Two housings, one at each end, carry a 4 mm shaft that swings weights inside a rolling ball. That makes six a year. Datum: the outer face of the frame plate, on the shaft's axis; outward is positive.

- Plate: 4 mm thick, with a 10 mm bore on the axis and two M2 threads 7 mm either side of it.
- Bearing: type 684, 4 × 9 × 4 mm. It must lie from 0.5 to 4.5 mm and be held firmly by its outer ring.
- Through the middle pass the shaft and, at one end, a gear's nose, 5.4 mm across, which may touch only the bearing's inner ring.
- A hub turns outside, its body starting at 8 mm and 16 mm across.

Both housings must line up through the plates' bores. The worst load is about 30 N radially, with the drive stalled. Indoor, dry.

Alignment decides the shape. A pilot of 9.98 mm, 2.5 mm long, sits in the plate's 10 mm bore. Pilot, shoulder and bearing seat are turned in one chucking, so the bearing runs true to the plate.

The seat is 8.99 mm, a light press for the 9 mm bearing, and 4 mm deep in a 4.5 mm flange. The 0.5 mm left behind it is the ledge that the outer ring rests on. A 7.8 mm hole through the ledge and pilot clears the gear's nose by 1.2 mm all round.

The flange is 19 mm across. That puts the 2.2 mm screw holes midway between seat and rim, with 1.4 mm of metal on each side. M2 heads 1.6 mm high then end at 6.1 mm, clear of the turning hub.

Aluminium 6061-T6 is light and holds the press fit; 30 N asks little of it.

The model, in FreeCAD:

```python
"""Bearing housing."""

import math
import FreeCAD as App
import Part
from FreeCAD import Vector


def around(radius, count, first=0):
    return [(radius * math.cos(a), radius * math.sin(a)) for a in (math.radians(first + 360 * k / count) for k in range(count))]


LEAD = 0.3  # chamfer on the flange's outer rim, the seat's mouth and the pilot's end
M2_CLEAR = 2.2
SHAFT_BEARING = (4, 9, 4)  # 684: bore, outside, width
HOUSING_D, HOUSING_T, HOUSING_SCREWS = 19, 4.5, around(7, 2)
HOUSING_SEAT = SHAFT_BEARING[1] - 0.01  # light press
PILOT_D = 9.98
PILOT_L = 2.5
HOUSING_HOLE = 7.8


def rims(part, d, *heights):
    """The round edges of diameter d centred at these heights."""
    return [e for e in part.Edges if isinstance(e.Curve, Part.Circle) and abs(2 * e.Curve.Radius - d) < 1e-3 and any(abs(e.Curve.Center.z - z) < 1e-3 for z in heights)]


housing = Part.makeCylinder(HOUSING_D / 2, HOUSING_T)
housing = housing.fuse(Part.makeCylinder(PILOT_D / 2, PILOT_L, Vector(0, 0, -PILOT_L))).removeSplitter()
housing = housing.cut(Part.makeCylinder(HOUSING_HOLE / 2, PILOT_L + HOUSING_T + 2, Vector(0, 0, -PILOT_L - 1)))
housing = housing.cut(Part.makeCylinder(HOUSING_SEAT / 2, SHAFT_BEARING[2], Vector(0, 0, HOUSING_T - SHAFT_BEARING[2])))
housing = housing.makeChamfer(LEAD, rims(housing, HOUSING_D, HOUSING_T) + rims(housing, HOUSING_SEAT, HOUSING_T) + rims(housing, PILOT_D, -PILOT_L))
for x, y in HOUSING_SCREWS:
    housing = housing.cut(Part.makeCylinder(M2_CLEAR / 2, HOUSING_T + 2, Vector(x, y, -1)))

result = housing
Part.show(result)
```
